Closes the air cylinder of a pneumatic gripper from below. Heights count upward from the gripper's mounting face, which bolts flat to a robot.
- Recess in the housing: a 79.6 mm disc with six round ears 11 mm wide, seat at 3.7 mm.
- Six M4 threads in the ears, 43 mm from the axis, 25° either side of three directions at 120°.
- Above the seat, a 75 x 1.5 O-ring lies in a step 78.2 mm across and 1.15 mm high; then comes the 74 mm bore.
- The piston, 73.6 mm across, stops with its underside at 6 mm. The head of its central screw, 13 mm across, hangs 3 mm lower.
- Air enters at the bore's wall and must get under the resting piston.
- Load: 8 bar from inside, or the piston pressing down with 3,280 N.
- 400 a year.

The lid must hold 8 bar over the O-ring's 78.2 mm, which is 0.8 × 4,803 = 3,840 N, or 640 N for each M4 screw. I turn it from 7075-T6, mill the ears and anodise it.

It ends 0.2 mm inside the mounting face, so it can't lift the gripper off the robot. The flange is 3.5 mm thick and takes countersunk heads. The middle is 5 mm thick, and its 73.6 mm spigot keeps the O-ring in its step.

The piston lands on a raised ring, 58 to 66 mm across and 0.8 mm high. That is close to the screws, so landing bends the lid little. Two gaps of 6 mm in the ring let air in under the piston.

A well 15 mm across and 3.4 mm deep clears the screw head by 0.4 mm and leaves a floor of 2.4 mm. The outline is 0.2 mm smaller than the recess, which leaves room for the anodising on both.

CAD program (CadQuery, mm):

```python
"""Bottom lid. Closes the bore; the piston lands on a ring near the screws, whose two gaps let the air in"""

import math
import cadquery as cq

ARM_ANGLES = (0, 120, 240)
SIDES = (1, -1)
LEAD_IN = 0.3
CLEARANCE = {2.5: 2.9, 4: 4.5, 6: 6.6, 8: 8.4}  # ISO 273 holes
SUNK_HEAD = 2.24  # ISO 10642 head, times the thread
BORE_D = 74
LID_SINK, LID_SEAT_Z, LID_RIM_Z, LID_TOP_Z = 0.2, 3.7, 5.2, 6
LID_D, LID_PLAY, LID_SPIGOT_D = 79.6, 0.2, BORE_D - 0.4  # the lid's play has room for the anodising of lid and recess
LAND_D, LAND_BORE, LAND_GAP_W = 66, 58, 6
LID_WELL_D, LID_WELL_DEPTH = 15, 3.4
EAR_W, EAR_AT, EAR_SPREAD, EAR_BLEND_R = 11, 43, 25, 3.5
EAR_ANGLES = [arm + side * EAR_SPREAD for arm in ARM_ANGLES for side in SIDES]
LID_SCREW = 4


def polar(radius, angle):
    return radius * math.cos(math.radians(angle)), radius * math.sin(math.radians(angle))


def corners_on(body, radius):
    """The upright edges in which other faces of a body meet the cylinder of that radius."""
    return body.edges("|Z").filter(
        lambda e: abs(math.hypot(e.Center().x, e.Center().y) - radius) < 1e-4 and abs(e.Center().y) > 1e-4
    )


# A disc with six ears; the play comes off all round.
lid = cq.Workplane("XY", origin=(0, 0, LID_SINK)).circle((LID_D - LID_PLAY) / 2).extrude(LID_SEAT_Z - LID_SINK)
for angle in EAR_ANGLES:
    ear = (
        cq.Workplane("XY", origin=(0, 0, LID_SINK))
        .center(EAR_AT - EAR_W / 2, 0)
        .slot2D(2 * EAR_W - LID_PLAY, EAR_W - LID_PLAY)
        .extrude(LID_SEAT_Z - LID_SINK)
        .rotate((0, 0, 0), (0, 0, 1), angle)
    )
    lid = lid.union(ear)
lid = corners_on(lid, (LID_D - LID_PLAY) / 2).fillet(EAR_BLEND_R + LID_PLAY / 2)

spigot = (
    cq.Workplane("XZ")
    .polyline([(0, LID_SEAT_Z), (LID_SPIGOT_D / 2, LID_SEAT_Z), (LID_SPIGOT_D / 2, LID_RIM_Z - LEAD_IN), (LID_SPIGOT_D / 2 - LEAD_IN, LID_RIM_Z),
               (LAND_D / 2, LID_RIM_Z), (LAND_D / 2, LID_TOP_Z), (LAND_BORE / 2, LID_TOP_Z), (LAND_BORE / 2, LID_RIM_Z), (0, LID_RIM_Z)])
    .close()
    .revolve(360, (0, 0, 0), (0, 1, 0))
)
gaps = cq.Workplane("XY", origin=(0, 0, LID_RIM_Z)).box(
    LID_SPIGOT_D, LAND_GAP_W, LID_TOP_Z - LID_RIM_Z, centered=(True, True, False)
)
well = cq.Workplane("XY", origin=(0, 0, LID_TOP_Z)).circle(LID_WELL_D / 2).extrude(-LID_WELL_DEPTH)
lid = lid.union(spigot).cut(gaps).cut(well)

underside = cq.Plane(origin=(0, 0, LID_SINK), xDir=(1, 0, 0), normal=(0, 0, -1))
lid = (
    lid.copyWorkplane(cq.Workplane(underside))
    .pushPoints([polar(EAR_AT, -angle) for angle in EAR_ANGLES])
    .cskHole(CLEARANCE[LID_SCREW], SUNK_HEAD * LID_SCREW, 90, depth=LID_SEAT_Z)
)

result = lid
```
